Fingers must be kept out of a fast belt drive at the end of a linear axis. The cover comes off for belt changes, with one hex key. Positions are from the large pulley's shaft, and outward from the housing's face.

- Large pulley with belt: 35.2 mm radius, out to 28.5 mm; its end screw reaches 37.5 mm.
- Small pulley 86.1 mm to the left, out to 29.7 mm.
- Steel mounting plate on the face, 4.76 mm thick, from 122.3 mm left to 36.7 mm right and 36.5 mm up and down. It slides sideways on its bolts to tension the belt, up to 2 mm either way, and takes the cover with it; positions are with the belt tight.
- A tab on the plate's left end leans in 1° and reaches 62 mm out, with two M3 threads 22 mm apart, 11 mm above and below the shaft, 55 mm out. Its outer face is 121.9 mm left there.
- A neighbouring plate stands 40.5 mm to the right.
- The cover may stand out 85 mm.
- Indoors, 0 to 40 °C, near a warm motor; flame-retardant.
- 1,500 a year.

A closed cup at 1,500 a year pays for a simple mould, so the cover is moulded in ABS V0 with 2.2 mm walls.

It is 164.5 x 78 mm at the rim and 67 mm deep, to take in the tab, with 1° of draft, which matches the tab's lean. The height is set by the large pulley: at the belt's outer edge, 27.5 mm out, the drafted wall is still 36.3 mm from the axis, 1.1 mm clear of the belt. The right end stops 1.1 mm short of the neighbouring plate, and its wall clears the belt by 1.5 mm. The mounting plate's full slide of 2 mm would use up either gap: to the right the cover strikes the neighbouring plate, to the left its wall rubs on the belt. But a belt 1 mm off its length shifts it only 0.5 mm, which leaves at least 0.6 mm to the plate and 1 mm to the belt.

The rim drops over the mounting plate, whose edges centre it with 0.3 mm above and below at the rim, and 0.2 mm at the plate's outer face. Two 3.4 mm holes in the left wall take M3 screws into the tab, so the front is unbroken. The holes lie across the mould's opening and need one slide. The right end is centred by the plate but has no screw. Outer edges are rounded 2.5 mm and inner ones 1 mm.

The model, in CadQuery:

```python
"""Reduction cover. The origin is the middle of its rim, on the housing's face, 42.85 mm left of the large pulley's shaft; x points right, y up, z outward."""

import math

import cadquery as cq

HEAD = 78
HEAD_R = 2.5
COVER_L = 164.5
COVER_DEPTH = 67
DRAFT = 1
SHELL_WALL, SHELL_INNER_R = 2.2, 1
COVER_SCREW_PITCH = 22
COVER_SCREW_Z = 55
CLEAR = {3: 3.4, 4: 4.5, 5: 5.5, 6: 6.6}


def row(pitch, count, middle=0):
    return [middle + pitch * (k - (count - 1) / 2) for k in range(count)]


COVER_SCREW_X = -COVER_L / 2 + COVER_SCREW_Z * math.sin(math.radians(DRAFT))
COVER_SCREWS = [(y, COVER_SCREW_Z * math.cos(math.radians(DRAFT))) for y in row(COVER_SCREW_PITCH, 2)]


def cup(length, depth, wall=0):
    """The drafted body of the cover on its rim; with wall, the room inside it."""
    return (
        cq.Workplane("XY")
        .rect(length - 2 * wall, HEAD - 2 * wall)
        .extrude(depth - wall, taper=DRAFT)
        .edges("not <Z")
        .fillet(SHELL_INNER_R if wall else HEAD_R)
    )


def cover_room():
    return cup(COVER_L, COVER_DEPTH, SHELL_WALL)


screw_holes = (
    cq.Workplane("YZ", origin=(COVER_SCREW_X, 0, 0))
    .pushPoints(COVER_SCREWS)
    .circle(CLEAR[3] / 2)
    .extrude(2 * SHELL_WALL, both=True)
)

cover = cup(COVER_L, COVER_DEPTH).cut(cover_room()).cut(screw_holes)

result = cover
```
